This cap closes the stern end of a drone's pressure hull and carries everything that passes through or hangs inside. The hull tube is 94 mm outside and 90.4 mm in its seal bore, which ends 20 mm in, with a mouth of 91.6 mm for the first 6.5 mm; three M3 screws pass its wall 4 mm from the end, one at the bottom, which also holds the hull in the vehicle's shell, and one 120 degrees to either side. Nine fittings with M8 x 1 threads and 14 mm flanges need 16 mm between centres for a spanner. On the axis comes a tube with an M14 x 1 thread and a 16 mm sealing spigot. Inside, a tray takes two M3 screws 12 mm either side of the centre and 17 mm below it, and the battery two M3 rods 33.5 mm out and 11.2 mm up. Proof pressure is 2.25 MPa from outside; from inside, a valve limits it to 0.07 MPa. Workshops must be able to pull the cap. Salt water outside; 1,000 a year.

A round, sealed piece full of threads, at 1,000 a year, is turned from 6061-T6 bar, then drilled and tapped in a jig, slotted under its flange with a 20 mm disc cutter, and hard anodised.

The plate is 11 mm thick. Supported at the seal it sees 1.24 x 2.25 x (45.2 / 11)² = 47 MPa; even three times that at the edge of a hole stays below the alloy's yield of about 240. The outside pressure seats the 4 mm flange on the tube's end, so the three screws resist only pressure from inside, about 450 N in all, the pull of the battery and, at the bottom one, the hull's weight in its shell, less than 50 N.

A 19 mm spigot carries two O-rings of 2.5 mm cord in grooves 86.4 mm across, squeezed by 20%. It is hollowed to 82 mm to save weight and make room.

The nine ports share a ring of 33 mm radius, at least 28 degrees apart, which gives the 16 mm for a spanner. The inner threads are blind, so they can't leak. Two shallow slots under the flange take a blade to lever the cap out.

CAD program (CadQuery, mm):

```python
"""Rear cap. z = 0 is its outer face; z points out of the hull, and y up."""

import math
import cadquery as cq

SIDES = (1, -1)
HULL_D = 94
SEAL_BORE = 90.4
MOUTH_BORE, MOUTH_L = 91.6, 6.5  # lets the O-rings pass the screw holes untouched
CAP_FLANGE, CAP_PLATE, CAP_SPIGOT, CAP_HOLLOW = 4, 11, 19, 82
CAP_GROOVES, CAP_GROOVE_D, CAP_GROOVE_W = (8, 13.3), 86.4, 3.4
PRY_D, PRY_T, PRY_R, PRY_ANGLES = 20, 1.5, 44, (90, 270)  # slots under the flange, where a blade levers the cap out
CAP_SCREW_Y, CAP_SCREW_ANGLES = 4, (270, 30, 150)
REAR_RING = 33  # the ports stand 16 apart or more, room for a socket spanner
REAR_PORTS = {"front": (-20, 200), "upper": (-48, 228), "rear": (-76, 256), "tool": (54,)}
SENSOR_PORTS = (126, 90)
FITTING_THREAD = 8
ROD_AT = (33.5, 11.2)
TRAY_SCREWS = (12, -17)


def sin(degrees):
    return math.sin(math.radians(degrees))


def cos(degrees):
    return math.cos(math.radians(degrees))


def tan(degrees):
    return math.tan(math.radians(degrees))


def polar(r, degrees):
    return r * cos(degrees), r * sin(degrees)


def downward(x, y, z):
    return cq.Plane(origin=(x, y, z), xDir=(1, 0, 0), normal=(0, 0, -1))


def radial(r, degrees, z):
    """On a round piece, looking outward."""
    return cq.Plane(origin=(*polar(r, degrees), z), xDir=(0, 0, 1), normal=(*polar(1, degrees), 0))


def turned(points):
    return cq.Workplane("XZ").polyline(points).close().revolve(360, (0, 0, 0), (0, 1, 0))


def tapped(d, pitch, depth, at):
    """A blind tapped hole into the face at: thread at its full size, then the drill's end."""
    core, end = (d - pitch) / 2, depth + 2 * pitch
    tool = turned([(0, 1), (d / 2, 1), (d / 2, -depth), (core, -depth), (core, -end), (0, -end - core * tan(31))])
    return cq.Workplane(obj=tool.val().moved(cq.Location(at)))


def cap_profile():
    """A cap's outside, from its outer face at z = 0 down to the end of its spigot."""
    r, seal, mouth, end = HULL_D / 2, SEAL_BORE / 2 - 0.05, MOUTH_BORE / 2 - 0.05, -CAP_FLANGE - CAP_SPIGOT
    steps = []
    for z in CAP_GROOVES:
        top = -CAP_FLANGE - z
        bottom = top - CAP_GROOVE_W
        steps += [(seal, top), (CAP_GROOVE_D / 2, top), (CAP_GROOVE_D / 2, bottom), (seal, bottom)]
    return [
        (r - 1.5, 0),
        (r, -1.5),
        (r, -CAP_FLANGE),
        (mouth, -CAP_FLANGE),
        (mouth, 0.2 - CAP_FLANGE - MOUTH_L),
        (seal, -0.4 - CAP_FLANGE - MOUTH_L),
        *steps,
        (seal, end + 1),
        (seal - 0.5, end),
    ]


def cap_hollow():
    return [
        (CAP_HOLLOW / 2 + 0.5, -CAP_FLANGE - CAP_SPIGOT),
        (CAP_HOLLOW / 2, -CAP_FLANGE - CAP_SPIGOT + 0.5),
        (CAP_HOLLOW / 2, -CAP_PLATE),
    ]


def cap_bore():
    """The seal bore for the stern tube."""
    return [(7, -5), (8, -5), (8, -0.8), (8.3, 0)]


threaded = [(7, -CAP_PLATE)]  # M14 x 1
cap = turned([*cap_profile(), *cap_hollow(), *threaded, *cap_bore()])

for a in CAP_SCREW_ANGLES:
    cap = cap.cut(tapped(3, 0.5, 7.8, radial(MOUTH_BORE / 2 - 0.05, a, -CAP_FLANGE - CAP_SCREW_Y)))

for (x, y), depth in ((ROD_AT, 6.5), (TRAY_SCREWS, 5.5)):
    for s in SIDES:
        cap = cap.cut(tapped(3, 0.5, depth, downward(s * x, y, -CAP_PLATE)))

ports = (
    cq.Workplane("XY", origin=(0, 0, 1))
    .pushPoints([polar(REAR_RING, a) for angles in [*REAR_PORTS.values(), SENSOR_PORTS] for a in angles])
    .circle(FITTING_THREAD / 2)
    .extrude(-CAP_PLATE - 2)
)
pry_slots = (
    cq.Workplane("XY", origin=(0, 0, -CAP_FLANGE))
    .pushPoints([polar(PRY_R + PRY_D / 2, a) for a in PRY_ANGLES])
    .circle(PRY_D / 2)
    .extrude(PRY_T)
)

result = cap.cut(ports).cut(pry_slots)
```
